Wanted: the driving pulley for a trolley's wheels, one on each side of a gearbox.

- Shaft: 12 mm, with a key 4 × 4 × 16 that stands 1.5 mm proud. The shaft ends 24 mm from the gear's hub face, against which the pulley sits.
- Belt: XPZ 710, its middle 17 mm from that face.
- Driven wheels: groove 80 mm in datum diameter, tread 70 mm.
- From 5 N m on the shaft the treads must pull at least 180 N in all, with 5% lost in the belts, and at 200 rpm run at 25 m/min or more.
- The pulley must not creep along the shaft.
- Room: a bracket floor 35 mm below the axis, a cheek 35 mm from the hub face.
- Peak torque: 12 N m, if the other side slips.
- Damp barn air.
- 120 a year, two on each machine.

The pull asks for a small pulley: above about 60 mm in datum diameter it falls short of 180 N. XPZ belts go down to 56 mm, so I take that. It gives 194 N and 30.8 m/min.

The rim is 60 mm across and 14 mm wide, with a 34° groove 11 mm deep. A hub 22 mm in diameter and 10 mm long sets the groove 17 mm out, onto the belt's line, and holds an M5 set screw opposite the key, which stops creep. The whole width is 24 mm, flush with the shaft's end.

Mild steel is enough. At 12 N m the key presses with 2,000 N on 12 × 1.5 mm, the flat length between its round ends, or 111 MPa. The pulley is turned and bored from bar, then the keyway is broached through. Buying a blank would save little, since the hub has to suit this belt line. Zinc plating keeps off the damp.

The model, in build123d:

```python
"""Pulley."""

import math
from build123d import *

X, Y, Z = Vector(1, 0, 0), Vector(0, 1, 0), Vector(0, 0, 1)
GRUB_D = 5
SMALL_KEY = (4, 2.5, 1.8)
SLOT_TRAVEL = 10  # between the end centres of a long hole; the pulley has none
LEAD_IN = 0.5
PINION_D = 12
GEAR_HUB_L = 50
WHEEL_W = 35
WHEEL_X = 14
VEE_W = 9.7
VEE_DEEP = 11
VEE_ANGLE = 34
VEE_DATUM = 2
VEE_X = 42
PULLEY_DATUM_D = 56
PULLEY_HUB_D = 22
PULLEY_HUB_L = 10
PULLEY_W = WHEEL_X + WHEEL_W - GEAR_HUB_L / 2


def across(axis, at=0):
    """The sketch plane square to a main axis; its coordinates are the other two, in order."""
    return {"x": Plane.YZ.offset(at), "y": Plane.XZ.offset(-at), "z": Plane.XY.offset(at)}[axis]


def seat(point, way, x_way=None):
    return Plane(origin=Vector(point), z_dir=way, **({} if x_way is None else {"x_dir": x_way})).location


def pad(sketch, axis, start, end, mode=Mode.ADD):
    """Extrudes a sketch along a main axis."""
    extrude(across(axis, start) * sketch, amount=end - start, dir={"x": X, "y": Y, "z": Z}[axis], mode=mode)


def outline(*points):
    with BuildSketch() as sketch:
        with BuildLine():
            Polyline(*points, close=True)
        make_face()
    return sketch.sketch


def window(u0, u1, v0, v1, radius=0):
    with BuildSketch() as sketch:
        with Locations(((u0 + u1) / 2, (v0 + v1) / 2)):
            Rectangle(abs(u1 - u0), abs(v1 - v0))
        if radius:
            fillet(sketch.vertices(), radius)
    return sketch.sketch


def holes(points, way, d, reach=9, slot=None, travel=SLOT_TRAVEL):
    """Holes that reach both ways from their points; with slot, long holes in that direction."""
    with BuildSketch() as hole:
        if slot is None:
            Circle(d / 2)
        else:
            SlotCenterToCenter(travel, d)
    extrude([seat(p, way, slot) * hole.face() for p in points], amount=reach, both=True, mode=Mode.SUBTRACT)


def turned(*points):
    """Revolves a half section, given as (radius, z)."""
    revolve(Plane.XZ * outline(*points), Axis.Z)


def vee(top, z, deep):
    """The section of a V-groove or belt, from its top radius."""
    low = VEE_W / 2 - deep * math.tan(math.radians(VEE_ANGLE / 2))
    return [(top, z - VEE_W / 2), (top - deep, z - low), (top - deep, z + low), (top, z + VEE_W / 2)]


def pulley_profile():
    hub, rim = PULLEY_HUB_D / 2, PULLEY_DATUM_D / 2 + VEE_DATUM
    return [(hub - LEAD_IN, 0), (hub, LEAD_IN), (hub, PULLEY_HUB_L), (rim - LEAD_IN, PULLEY_HUB_L), (rim, PULLEY_HUB_L + LEAD_IN), (rim, PULLEY_W - LEAD_IN), (rim - LEAD_IN, PULLEY_W)]


r = PINION_D / 2
with BuildPart() as pulley:
    turned(*pulley_profile(), (r, PULLEY_W), (r, LEAD_IN), (r + LEAD_IN, 0))
    revolve(Plane.XZ * outline(*vee(PULLEY_DATUM_D / 2 + VEE_DATUM, VEE_X - GEAR_HUB_L / 2, VEE_DEEP)), Axis.Z, mode=Mode.SUBTRACT)
    pad(window(0, r + SMALL_KEY[2], -SMALL_KEY[0] / 2, SMALL_KEY[0] / 2), "z", 0, PULLEY_W, Mode.SUBTRACT)
    holes([(-PULLEY_HUB_D / 2, 0, PULLEY_HUB_L / 2)], X, GRUB_D)

result = pulley.part
```
